Outer member of a telescopic back strut on a worn arm support. Heights count from the ball joint under it.
- Foot plug: 18.8 mm spigot up to 41 mm, with a shoulder at 18 mm; a 3 mm cross pin at 36.5 mm.
- A sliding inner member with an 18.75 mm foot travels 120 mm in 20 mm steps. Its 6 mm sprung button faces the rear, at 220 mm when fully out, and is pressed by a fingertip.
- Two 4 mm dowels on the slider's front, at 176 and 186 mm when fully out, must keep it from turning and from leaving.
- Guide bush at the top: M20 x 1, 16 mm long, its rim seated at 250 mm.
- A ring of 22.25 mm bore is pinned at 190 mm with 3 mm pins from both sides.
- Bending: 22 N m at most. Sweat and rain.
- 1,000 a year.

Bush, slider and ring leave room for a drawn tube of 22 mm outside and 19 mm inside. 6061-T6 is sawn to 232 mm, chamfered 0.3 mm at the ends and anodised against sweat.

Seven 6.2 mm holes run down the rear from 220 to 100 mm. Each is countersunk to 7.5 mm, because a fingertip has to follow the button in. A 4.3 mm slot in front guides both dowels. Its upper end lies at 189 mm, 1 mm past the upper dowel at full height, so the button always finds its last hole before the slot stops the slider.

Where a hole faces the slot, about 310 mm³ of section modulus is left: 22 N m ÷ 310 mm³ = 71 MPa. Tripled at the hole's edge that is 213 MPa, below the alloy's 275.

The M20 x 1 thread runs 18 mm deep and leaves only 1 mm of wall. It carries no load along the strut, only the slider's side push close to the tube's end, where bending is small, so I accept that.

The part in CadQuery (millimetres):

```python
"""Lower tube."""

import cadquery as cq

HEIGHT_STEP = 20
HEIGHT_HOLES = 7
HEIGHT_TRAVEL, OVERRUN = HEIGHT_STEP * (HEIGHT_HOLES - 1), 1  # the stops lie beyond the end holes, so that the button always finds them
LOWER_D = 22
LOWER_WALL = 1.5
TUBE_EDGE = 0.3
LOWER_BORE = LOWER_D - 2 * LOWER_WALL
LOWER_FROM = 18
LOWER_TO = 250
TOP_HOLE = 220
PLUG_TOP, PLUG_PIN, PIN_D = 41, 36.5, 3
BUSH_L = 16
BUSH_D = 20
BUSH_PITCH = 1
GLIDE_FROM = PLUG_TOP + HEIGHT_TRAVEL + OVERRUN
GLIDE_HEAD = 8
DOWEL_D = 4
KEY_PINS, KEY_SLOT_W = [GLIDE_FROM + GLIDE_HEAD + z for z in (6, 16)], DOWEL_D + 0.3
KEY_SLOT = KEY_PINS[0] - HEIGHT_TRAVEL - 2 * OVERRUN, KEY_PINS[1] + OVERRUN - (KEY_SLOT_W - DOWEL_D) / 2
BUTTON_D = 6
BUTTON_HOLE = BUTTON_D + 0.2
LOCK_HOLES, LOCK_SINK = [TOP_HOLE - n * HEIGHT_STEP for n in range(HEIGHT_HOLES)], 7.5  # countersunk, since a fingertip presses into them
BUSH_TAP = BUSH_L + 2 * BUSH_PITCH
LOWER_LOOP_Z = TOP_HOLE - 1.5 * HEIGHT_STEP


def key_slot():
    """On the lower tube's front."""
    return (
        cq.Workplane("XZ", origin=(0, LOWER_D / 2, sum(KEY_SLOT) / 2))
        .slot2D(KEY_SLOT[1] - KEY_SLOT[0] + KEY_SLOT_W, KEY_SLOT_W, 90)
        .extrude(2 * LOWER_WALL)
    )


piece = (
    cq.Workplane("XY", origin=(0, 0, LOWER_FROM))
    .circle(LOWER_D / 2)
    .extrude(LOWER_TO - LOWER_FROM)
    .edges("<Z or >Z")
    .chamfer(TUBE_EDGE)
    .faces(">Z")
    .workplane()
    .hole(LOWER_BORE)
    .faces(">Z")
    .workplane()
    .hole(BUSH_D, BUSH_TAP)  # M20 x 1
    .cut(key_slot())
)

piece = (
    piece.copyWorkplane(cq.Workplane("XZ", origin=(0, -LOWER_D / 2, 0)))
    .pushPoints([(0, z) for z in LOCK_HOLES])
    .cskHole(BUTTON_HOLE, LOCK_SINK, 90, 2 * LOWER_WALL)
)

cross_holes = (
    cq.Workplane("YZ")
    .pushPoints([(0, PLUG_PIN), (0, LOWER_LOOP_Z)])
    .circle(PIN_D / 2)
    .extrude(LOWER_D, both=True)
)

result = piece.cut(cross_holes)
```
